- Backbone of a robot's touch bumper: it ties the plastic shell to two sliding pins.
- Datum: the bumper's centre, x across, in mm.
- Pins at x ±36, 9.9 thick, in bushes of 10.1 bore. They must never jam. Each pin ends in a shoulder, a 6.97 spigot 6 long, and an M6 stud.
- The shell lies on the front face with two level ribs, 20 apart, and is held by M4 screws at x ±80. Inside it is 380 wide and 76 high.
- At the end of the stroke the rear face lands on two rubber buffers with 17 mm tips, at x ±60.
- Load: the drive can push with 364 N against an obstacle, as far out as x ±115.
- Indoors; 300 a year.

Pins that must not jam need their spacing held, and the bushes leave only 0.2 mm of play. I therefore let this bar set the spacing: two 7 mm H7 seats, reamed in a jig, in position to 0.05 mm. A chamfer on each seat's edge lets the pin's shoulder sit flat.

The bar is laser cut from S235 plate, 230 x 36 x 8 mm. The 8 mm hold the full 6 mm of spigot, so a pin stands square before its nut is tightened. The 36 mm back both ribs and cover the buffers' tips.

A push at the end of the bar acts 79 mm outside a pin, whose seat is the weakest section. Even if the buffers took none of it, that is 364 N x 79 mm = 29 N m on (36 - 7) x 8²/6 = 309 mm³, or 93 MPa. S235 yields at 235 MPa, so the bar stays straight with a margin of 2.5. Two drilled 4.5 mm holes take the shell's screws. The bar is zinc plated, with the seats masked so that they keep their fit.

The part in FreeCAD (millimetres):

```python
"""Bumper bar. Its reamed seats set the two pins' spacing; it backs the bumper's ribs and lands on the buffers.

It is drawn lying on its rear face, z = 0, where the pins' shoulders sit; y points up on the robot.
"""

import FreeCAD as App
import Part
from FreeCAD import Vector

CLEARANCE = {3: 3.4, 4: 4.5, 5: 5.5, 6: 6.6, 8: 9}
BAR = (230, 36)
BAR_T = 8
BAR_HOLE_X = 80
PIN_X = 36
PIN_SEAT = 7

bar = Part.makeBox(*BAR, BAR_T, Vector(-BAR[0] / 2, -BAR[1] / 2, 0))
bar = bar.makeFillet(5, [e for e in bar.Edges if e.BoundBox.ZLength > BAR_T / 2])
for x, d in ((PIN_X, PIN_SEAT), (BAR_HOLE_X, CLEARANCE[4])):
    for side in (-1, 1):
        bar = bar.cut(Part.makeCylinder(d / 2, BAR_T + 2, Vector(side * x, 0, -1)))
seats = [
    e for e in bar.Edges
    if isinstance(e.Curve, Part.Circle)
    and abs(e.Curve.Radius - PIN_SEAT / 2) < 0.01
    and abs(e.Curve.Center.z) < 0.01
]
bar = bar.makeChamfer(0.3, seats)

result = bar
Part.show(result)
```
